- Closes the rear of an underwater gripper's tubular body, lets its cable in and carries its motor's circuit board. Depth 300 m, 3.0 MPa.
- Datum: the body's rear face, 41 mm outside, 30 mm bore. Four M2.5 threads lie in it on a 17.8 mm radius.
- Seal to the bore: an O-ring of 26.5 mm bore and 2 mm cord.
- Cable: a potted fitting on the axis, with an M10 shank 16 mm long, a 16 mm head, and an O-ring of 10 mm bore and 1.5 mm cord. A nut for it is 5 mm high.
- Board: 28 mm round, on two M2.5 studs 6 mm long and 20 mm apart, with 11 mm spacers.
- The sea presses on the outside with 4 kN.
- 500 a year; sea water.

One turned piece can be plug, cable port and board carrier. A 29.9 mm spigot goes 9 mm into the bore, with the O-ring's groove halfway. A lip, 41 mm across and 4 mm thick, stops on the body's end. The sea's 4 kN rests there on about 575 mm², or 7 MPa, so the four screws only hold it in place.

The 13 mm of metal leaves 3 mm of the shank, too little for a 5 mm nut, so the port is tapped M10 straight through. A recess 13.8 mm wide and 1.15 mm deep squeezes the cable's O-ring. Below it the hole is relieved to 3.8 mm depth, as the shank has a plain neck under its head.

Inside, two M2.5 holes take the studs. They are 8 mm deep and stop 5 mm short of the sea. At 20 mm apart they lie between the port and the seal's groove, with over 2 mm of metal on each side.

I turn it from 6061-T6 bar, then drill, tap and anodise it.

CAD program (FreeCAD, mm):

```python
"""Gripper tail."""

import math
import FreeCAD as App
import Part
from FreeCAD import Vector

UP = Vector(0, 0, 1)
DOWN = Vector(0, 0, -1)
CLEAR = {2: 2.4, 2.5: 2.9, 3: 3.4, 4: 4.5, 5: 5.5, 6: 6.6, 10: 10.2}  # clearance holes by thread
PORT_SEAT = (13.8, 1.15)
RUN_OUT = 3.8  # tapped ports are counterbored so deep, to clear the plain neck under a plug's head
DRIVER_HOLES = 20
GRIP_BORE = 30
GRIP_RIM = 41
GRIP_LIP = 4
GRIP_SCREW_R = 17.8


def turn(profile):
    """Revolves a profile of (radius, z) corners about z."""
    points = [Vector(r, 0, z) for r, z in profile]
    face = Part.Face(Part.makePolygon(points + points[:1]))
    return face.revolve(Vector(0, 0, 0), Vector(0, 0, 1), 360)


def holes(d, depth, points, facing=UP):
    """Holes that start at the points, in a face that looks toward `facing`."""
    return [Part.makeCylinder(d / 2, depth, p, facing * -1) for p in points]


def polar(radius, angle, z=0):
    return Vector(radius * math.cos(math.radians(angle)), radius * math.sin(math.radians(angle)), z)


def ring_of(radius, count, z=0, start=0):
    return [polar(radius, start + 360 * k / count, z) for k in range(count)]


GRIP_FIT, GRIP_SEAL_Z, GRIP_SEAL_ROOT = GRIP_BORE / 2 - 0.06, 4.5, GRIP_BORE / 2 - 1.55
TAIL_SPIGOT = 9


def spigot_outline(length):
    """The outside of an end piece, from the spigot's tip over its O-ring groove to the lip's face; z = 0 is the body's end."""
    groove = [(GRIP_FIT, -GRIP_SEAL_Z - 1.4), (GRIP_SEAL_ROOT, -GRIP_SEAL_Z - 1.4), (GRIP_SEAL_ROOT, -GRIP_SEAL_Z + 1.4),
        (GRIP_FIT, -GRIP_SEAL_Z + 1.4)]
    return [(GRIP_FIT - 0.5, -length), (GRIP_FIT, -length + 1), *groove, (GRIP_FIT, 0), (GRIP_RIM / 2, 0), (GRIP_RIM / 2, GRIP_LIP - 0.5),
        (GRIP_RIM / 2 - 0.5, GRIP_LIP)]


TAIL_PROFILE = [(5, -TAIL_SPIGOT), *spigot_outline(TAIL_SPIGOT), (PORT_SEAT[0] / 2, GRIP_LIP), (PORT_SEAT[0] / 2, GRIP_LIP - PORT_SEAT[1]),
                (5.1, GRIP_LIP - PORT_SEAT[1]), (5.1, GRIP_LIP - RUN_OUT), (5, GRIP_LIP - RUN_OUT)]

tail = turn(TAIL_PROFILE)
tail = tail.cut(holes(CLEAR[2.5], GRIP_LIP, ring_of(GRIP_SCREW_R, 4, GRIP_LIP, 45)))
tail = tail.cut(holes(2.5, 8, ring_of(DRIVER_HOLES / 2, 2, -TAIL_SPIGOT), DOWN))

result = tail
Part.show(result)
```
